A pumping element of about 9 N stands loose in a side pocket of an ion pump. Something must shut it in, press it to the floor with about three times its weight, and earth it. It has to come out again through the 100 mm inlet when elements are renewed. Quantity: 1,000 a year.

The datum is the top of a lug on the body's wall, midway between its two M4 threads, which are 16 mm apart in the direction of the pocket. The lug reaches 15 mm toward the pocket.

The element offers a slot in the edge of a 1.9 mm titanium plate. The edge is 74 mm away, and the slot is 4 mm deep and 3 mm high, its lower face 10.5 mm below the datum. The plate's middle lies 11 mm to one side of the threads' line. On that same side, the pocket's wall is at 8.8 mm and cells at 7 kV begin at 21 mm; keep 3 mm from these. The pocket's wall runs straight from 63 mm beyond the datum. Before that its mouth curves away from the plate, at a radius of 13 mm, into an end wall 50 mm from the datum.

It must keep its force through bakes at 450 °C, in ultra-high vacuum.

Holding, pressing and earthing can all be done by one leaf spring between lug and slot. It is laser cut and bent from 1.21 mm nickel alloy 625, cold rolled to a yield of about 1000 MPa.

The arm is 60.5 mm long and slopes down 10° when fitted. It is bent 5° further than that, so its tip is lifted about 5 mm (60.5 x 0.087) and presses with an estimated 28 N.

The last 20 mm is a toe only 4.5 mm wide. It fits between the pocket's wall and the cells, 0.7 mm from the first and 7 mm from the second. The stress peaks where the toe begins: 28 x 20 / (4.5 x 1.21²/6) = 510 MPa. Annealed stainless would bend for good there. From the toe the arm widens to 24 mm at the lug, as the bending moment grows.

The screw slots allow 2.5 mm of adjustment, to set the toe 3.6 mm into the plate's slot. At 93 mm long, the part passes the inlet lying flat.

The part in FreeCAD (millimetres):

```python
"""Retainer. Its toe shuts the element in its pocket, presses it to the floor and earths it.

It is drawn as fitted, with its arm at 10 degrees: bend it to 15, or it won't press.
x points to the pocket and z up. The brief's datum, midway between the threads, is at (0, 14, 0).
"""

import math

import FreeCAD as App
import Part
from FreeCAD import Vector

STRIP_T = 1.21
M4_CLEAR = 4.5
SETTING = 2.5
LUG_Y = 35
LUG_W = 30
LUG_PITCH = 16
RETAINER_Y, RETAINER_W, RETAINER_KNEE, RETAINER_R, RETAINER_L = 21, 24, 18, 3, 60.5
RETAINER_SLOPE = 10
TOE_W, TOE_L, TAPER_FROM = 4.5, 20, 6
TAPER = [(TAPER_FROM, RETAINER_W), (RETAINER_L - TOE_L, TOE_W), (RETAINER_L, TOE_W), (RETAINER_L, RETAINER_W)]
ARM = App.Placement(Vector(RETAINER_KNEE, 0, STRIP_T / 2), App.Rotation(Vector(0, 1, 0), RETAINER_SLOPE))


def along(place, length):
    """The point that lies so far along a place's own x axis."""
    return place.multVec(Vector(length, 0, 0))


RETAINER_LINE = [Vector(-LUG_W / 2, 0, STRIP_T / 2), along(ARM, 0), along(ARM, RETAINER_L)]


def bent_section(line, t, r):
    """The section of a sheet of thickness t, bent at inside radius r along its middle line."""
    start, knee, end = line
    slope = math.radians(RETAINER_SLOPE)
    middle_r = r + t / 2
    centre = knee - Vector(middle_r * math.tan(slope / 2), 0, middle_r)

    def on_bend(radius, angle):
        return centre + Vector(radius * math.sin(angle), 0, radius * math.cos(angle))

    up = Vector(0, 0, t / 2)
    arm_up = ARM.Rotation.multVec(up)
    outer = [on_bend(r + t, a) for a in (0, slope / 2, slope)]
    inner = [on_bend(r, a) for a in (slope, slope / 2, 0)]
    edges = [
        Part.LineSegment(start + up, outer[0]).toShape(),
        Part.Arc(*outer).toShape(),
        Part.LineSegment(outer[2], end + arm_up).toShape(),
        Part.LineSegment(end + arm_up, end - arm_up).toShape(),
        Part.LineSegment(end - arm_up, inner[0]).toShape(),
        Part.Arc(*inner).toShape(),
        Part.LineSegment(inner[2], start - up).toShape(),
        Part.LineSegment(start - up, start + up).toShape(),
    ]
    return Part.Face(Part.Wire(edges))


def lug_holes():
    return [Vector(-LUG_PITCH / 2, 0, 0), Vector(LUG_PITCH / 2, 0, 0)]


def slot(length, width, height):
    """An upright slot along x, with so much between the centres of its ends."""
    x, r = length / 2, width / 2
    edges = [
        Part.LineSegment(Vector(-x, -r, 0), Vector(x, -r, 0)).toShape(),
        Part.Arc(Vector(x, -r, 0), Vector(x + r, 0, 0), Vector(x, r, 0)).toShape(),
        Part.LineSegment(Vector(x, r, 0), Vector(-x, r, 0)).toShape(),
        Part.Arc(Vector(-x, r, 0), Vector(-x - r, 0, 0), Vector(-x, -r, 0)).toShape(),
    ]
    return Part.Face(Part.Wire(edges)).extrude(Vector(0, 0, height))


retainer = bent_section(RETAINER_LINE, STRIP_T, RETAINER_R).extrude(Vector(0, RETAINER_W, 0))

outline = Part.makePolygon([Vector(x, y, -STRIP_T) for x, y in TAPER + TAPER[:1]])
taper = Part.Face(outline).extrude(Vector(0, 0, 2 * STRIP_T))
retainer = retainer.cut(taper.transformed(ARM.toMatrix()))

for hole in lug_holes():
    place = hole + Vector(0, LUG_Y - RETAINER_Y, 0)
    retainer = retainer.cut(slot(SETTING, M4_CLEAR, STRIP_T).translated(place))

result = retainer
Part.show(result)
```
